- Two copper straps of opposite polarity, 240 V and 200 A, pass through a window in an earthed 1.5 mm steel wall. The window must be closed round them.
- Datum: the window's centre. It is 58 mm deep (front to back) and 50 mm high.
- Straps: 3 mm thick, 22 mm high, centred 12.5 mm in front of and behind the datum. They are already in place, with bent ends, when the part is fitted.
- The wall has M5 threads 33 mm above and below the centre, reached from the meter side.
- On that side a bracket ends 33 mm in front of the centre.
- Keep 31.8 mm over surfaces and joints between the straps, and 12.7 mm from strap to wall.
- A 30 kA peak parts the straps with 7.2 kN/m over 104 mm, about 750 N.
- Outdoor cabinet, out of direct rain. 9,000 windows a year.

Since the straps' ends are bent, a closed bushing can't be threaded on. I split it into two like halves from one mould, in flame-retardant glass-filled PBT.

The joint is the weak spot. Straight across the middle it would run only 21.4 mm from slot to slot. I step it, so that one strap lies in each half: 10.7 + 22.6 + 10.7 = 44 mm.

Sleeves with 2.5 mm walls stand 12 mm out from the flange on the meter side, and 12 mm out from the wall on the other. They lengthen the way over the surface to about 45 mm, or 33 mm where it cuts through both sleeves' own joints, which is the shortest. Their length is set by the way that, on the meter side, cuts through one sleeve's joint and climbs over the other sleeve: 2.5 + 16.4 + 12 + 2.5 = 33.4 mm. With 9 mm sleeves it would be 30.4 mm, and miss the 31.8 mm by 1.4 mm. Between strap and window edge about 14 mm remains.

The straps have 0.3 mm play all round. If the sleeves take all 750 N, the pressure is 750 / (22 x 28) = 1.2 MPa; their bending is to be tested at that length.

The flange measures 65 x 80 mm over both halves; its height makes room for the screws. Each half has one screw, and a spigot in the window keeps it from turning.

The part in CadQuery (millimetres):

```python
"""Barrier insulator. One of two like halves that close round the load straps, drawn as the upper one.

The origin is the window's centre, on the wall's face toward the meter. X runs to the back, Y up, Z toward the meter.

The seam is stepped: the left (front) strap runs in this half and the right (rear) one in the other, so that 44 of seam lie between them."""

import cadquery as cq

SHEET = 1.5  # the wall, 16 gauge
CLEAR = {4: 4.5, 5: 5.5, 6: 6.6, 8: 9, 10: 10.5}
DRAFT = 1
RIB_DRAFT = 0.5
WALL = 2.5
RIB = 1.8
ROOT = 0.7
SEAT_ROOT = 0.3  # radius beside the edge of a metal piece
BAR = 3  # thickness of the straps
LOAD_STRAP_W = 22
LOAD_STRAP_Y = (83, 108)
PASS_Y = sum(LOAD_STRAP_Y) / 2 + BAR / 2  # the window's centre; like LOAD_STRAP_Y, a depth from the cabinet's front
PASS_STRAPS = [(y + BAR / 2 - PASS_Y, 0) for y in LOAD_STRAP_Y]
PASS_L, PASS_H, PASS_LAP, PASS_SCREW, PASS_EAR, PASS_R, PASS_SLEEVE, PASS_PLAY = 58, 50, 3.5, 33, 7, 2, 12, 0.3  # sleeves of 12 keep 31.8 between the straps, also through one joint and over the other sleeve


def tapered(w, h, r, height, draft=DRAFT):
    """A moulded boss, or the room of a pocket: a rounded rectangle that narrows upwards from z = 0, or widens if the draft is negative."""
    outline = cq.Sketch().rect(w, h).vertices().fillet(r)
    return cq.Workplane("XY").placeSketch(outline).extrude(height, taper=draft)


def around(reach, z0, z1):
    """Selects the edges whose middles lie within reach of the axis, from z0 to z1."""
    return cq.selectors.BoxSelector((-reach, -reach, z0 - 0.1), (reach, reach, z1 + 0.1))


slot = BAR + 2 * PASS_PLAY, LOAD_STRAP_W + 2 * PASS_PLAY
sleeve = slot[0] + 2 * WALL, slot[1] + 2 * WALL, WALL

# the room above the seam, with the left strap's slot
left, right = PASS_STRAPS[0][0] - slot[0] / 2, PASS_STRAPS[0][0] + slot[0] / 2
step = slot[1] / 2
above_seam = (
    cq.Workplane("XY")
    .polyline(
        [
            (-PASS_L, -step),
            (left, -step),
            (left, step),
            (right, step),
            (right, -step),
            (0, -step),
            (0, step),
            (PASS_L, step),
            (PASS_L, PASS_L),
            (-PASS_L, PASS_L),
        ]
    )
    .close()
    .extrude(2 * PASS_SLEEVE, taper=RIB_DRAFT)
)
kept = above_seam.union(above_seam.mirror("XY"))

half = tapered(PASS_L + 2 * PASS_LAP, 2 * (PASS_SCREW + PASS_EAR), 2 * PASS_R, WALL, RIB_DRAFT)

# spigot
spigot_w, spigot_h = PASS_L - 2 * PASS_PLAY - RIB, PASS_H - 2 * PASS_PLAY - RIB
spigot = tapered(spigot_w + RIB, spigot_h + RIB, PASS_R + RIB / 2, SHEET).cut(
    tapered(spigot_w - RIB, spigot_h - RIB, PASS_R - RIB / 2, SHEET, -DRAFT)
)
half = half.union(spigot.mirror("XY"))
half = half.edges(around(PASS_L / 2, 0, 0)).fillet(SEAT_ROOT)

# sleeves
for x, y in PASS_STRAPS:
    upper = tapered(*sleeve, PASS_SLEEVE, RIB_DRAFT).translate((x, y, WALL))
    lower = tapered(*sleeve, SHEET + PASS_SLEEVE, RIB_DRAFT).mirror("XY").translate((x, y, 0))
    half = half.union(upper).union(lower)
half = half.edges(around(PASS_L / 3, 0, WALL)).fillet(ROOT)

half = half.intersect(kept)
half = half.cut(cq.Workplane("XY").center(0, PASS_SCREW).circle(CLEAR[5] / 2).extrude(WALL))

result = half
```
